This part is the output of a gearbox that turns a sweeping brush under a floor robot. The owner pulls the brush off and pushes a new one on by hand.

Heights are from the outer face of the gearbox floor, along the spindle.

- Two bushes of 6 mm bore, at 1.2 to 6 mm and 15 to 19.8 mm; their flanges face each other.
- Driving pinion: module 0.8, 12 teeth, shift +0.3, 20 degrees, 18.0 mm away, height 9.7 to 15.3 mm. The wheel moulded to it, 18.7 mm across, lies at 6.4 to 9.7 mm.
- The case leaves a radius of 14.2 mm.
- The brush hub's mouth is at 23.4 mm. Its socket is 5.6 mm round with two flats 4.6 mm apart, 6.8 mm deep. Each flat has a window 2.2 mm wide, 4.15 to 6.2 mm from the mouth.
- 160 rpm; 0.03 N m running, 0.12 N m when jammed.
- Dust and hair around the hub.
- 100,000 a year.

Gear, shaft and brush coupling are one acetal moulding: it runs well in bushes, and it is springy enough for a snap.

The 18.0 mm distance calls for 33 teeth of module 0.8. The wheel is 4 mm wide, recessed to a 2 mm web. A jam puts 0.12 / 0.0132 = 9 N on its teeth. The journals start at 5.9 mm and taper by 0.7 degrees to leave the mould. Shoulders at 6.2 and 14.8 mm leave 0.2 mm to each bush flange.

The post is 5.5 mm round with flats 4.5 mm apart, so the hub goes on two ways only, both with its windows over the barbs. A slot 9.6 mm deep splits the post into two prongs. Each has a barb that catches about 0.4 mm behind its window's edge. Over some 8 mm of prong, up to 2.1 mm thick, that bends the root by 1.5 × 2.1 × 0.4 / 8² = 2 %, which acetal stands repeatedly.

Two side cores free the barbs. A 3 mm core from below thins the shaft.

The model, in FreeCAD:

```python
"""Brush spindle."""

import FreeCAD as App
import Part
from FreeCAD import Vector
from math import acos, cos, degrees, pi, radians, sin, tan

SEAT_DRAFT = 0.7  # on journals and seats
SHIFT = 0.3
ADDENDUM = 0.9
BACKLASH = 0.12
SPINDLE_TEETH = 33
LAST_MODULE = 0.8
THIRD_FACE = 10.4
SPINDLE_FACE = 14.4
JOURNAL = 5.9
POST_AF, POST_D = 4.5, 5.5  # the post's width across its flats, and its diameter
HUB_Z = 73.6
SIDE_CASE_Z = 50.2
POST_Z, BARB_X, BARB_Z = HUB_Z - SIDE_CASE_Z, 2.65, 4.15  # the spindle's post, and the barbs that hold the hub


def outline(points, y=0):
    """An upright face through (x, z) corners."""
    corners = [Vector(x, y, z) for x, z in points]
    return Part.Face(Part.makePolygon(corners + corners[:1]))


def polar(r, angle, z=0):
    return Vector(r * cos(radians(angle)), r * sin(radians(angle)), z)


def turned(profile):
    """Revolves an (r, z) outline about the Z axis."""
    return outline(profile).revolve(Vector(0, 0, 0), Vector(0, 0, 1), 360)


def journal(root, tip):
    """The two corners of a journal's outline."""
    return [(JOURNAL / 2, root), (JOURNAL / 2 - abs(tip - root) * tan(radians(SEAT_DRAFT)), tip)]


def along(profile, y0, y1):
    """A solid from an (x, z) outline, between two y."""
    return outline(profile, y0).extrude(Vector(0, y1 - y0, 0))


def both_sides(shape):
    return [shape, shape.rotated(Vector(0, 0, 0), Vector(0, 0, 1), 180)]


def two_flats(d, across, z0, z1):
    """A round post with two flats, narrowing upward by the seat draft."""
    height = z1 - z0
    inset = height * tan(radians(SEAT_DRAFT))
    x = across / 2
    flats = along([(-x, z0), (x, z0), (x - inset, z1), (-x + inset, z1)], -d, d)
    return Part.makeCone(d / 2, d / 2 - inset, height, Vector(0, 0, z0)).common(flats)


def gear(module, teeth, shift, z, phase=0):
    """Involute teeth of 20 degrees, one of them centred on the angle phase."""
    pitch = module * teeth / 2
    base, root, tip = pitch * cos(radians(20)), pitch + module * (shift - 1.25), pitch + module * (shift + ADDENDUM)
    thickness = module * (pi / 2 + 2 * shift * tan(radians(20))) - BACKLASH / 2
    middle = (base + tip) / 2

    def involute(r):
        return tan(acos(base / r)) - acos(base / r)

    def half(r):
        return degrees(thickness / (2 * pitch) + involute(pitch) - involute(max(r, base)))

    edges = []
    for k in range(teeth):
        angle = phase + 360 * k / teeth
        a0, a1, a2, a3 = [polar(r, angle - half(r), z) for r in (root, base, middle, tip)]
        b0, b1, b2, b3 = [polar(r, angle + half(r), z) for r in (root, base, middle, tip)]
        after = polar(root, angle + 360 / teeth - half(root), z)
        edges += [
            Part.LineSegment(a0, a1).toShape(),
            Part.Arc(a1, a2, a3).toShape(),
            Part.LineSegment(a3, b3).toShape(),
            Part.Arc(b3, b2, b1).toShape(),
            Part.LineSegment(b1, b0).toShape(),
            Part.LineSegment(b0, after).toShape(),
        ]
    return Part.Face(Part.Wire(edges))


def wheel_teeth(module, teeth, z):
    """With a gap toward the pinion, which stands on the -x side."""
    return gear(module, teeth, -SHIFT, z, 180 + 180 / teeth)


def spindle_blank():
    """Its split post enters the hub two ways only, and in both the barbs on its flats snap into the hub's windows."""
    barb = [(1.8, POST_Z), (BARB_X + 0.04, POST_Z), (BARB_X, POST_Z + BARB_Z + 0.8), (2, POST_Z + 6.4), (1.8, POST_Z + 6.4)]
    wheel = wheel_teeth(LAST_MODULE, SPINDLE_TEETH, THIRD_FACE).extrude(Vector(0, 0, SPINDLE_FACE - THIRD_FACE))
    wheel = wheel.cut(turned([(5, THIRD_FACE), (5.1, 12.4), (9.6, 12.4), (9.7, THIRD_FACE)]))
    shaft = turned([(0, 1.4), (JOURNAL / 2 - 0.4, 1.4), *journal(6.2, 1.8)[::-1], (4, 6.2), (4.1, THIRD_FACE), (4.1, 14.8),
                    *journal(14.8, POST_Z), (0, POST_Z)])
    post = two_flats(POST_D, POST_AF, POST_Z, POST_Z + 6.5)
    blank = wheel.fuse(shaft).fuse(post).fuse(both_sides(along(barb, -0.8, 0.8))).removeSplitter()

    top, bottom = POST_Z + 6.5, POST_Z - 3.1
    x = 0.85 - (top - bottom) * tan(radians(SEAT_DRAFT))
    slot = along([(-x, bottom), (x, bottom), (0.85, top), (-0.85, top)], -4, 4)
    depth = POST_Z - 5 - 1.4
    bore = Part.makeCone(1.5, 1.5 - depth * tan(radians(1)), depth, Vector(0, 0, 1.4))
    return blank.cut(slot).cut(bore)


def spindle_cores():
    under = [(2.2, POST_Z), (50, POST_Z), (50, POST_Z + BARB_Z + 0.55), (2.75, POST_Z + BARB_Z + 0.55), (2.15, POST_Z + BARB_Z - 0.05)]
    return both_sides(along(under, -1, 1))


result = spindle_blank().cut(spindle_cores()).removeSplitter()
Part.show(result)
```
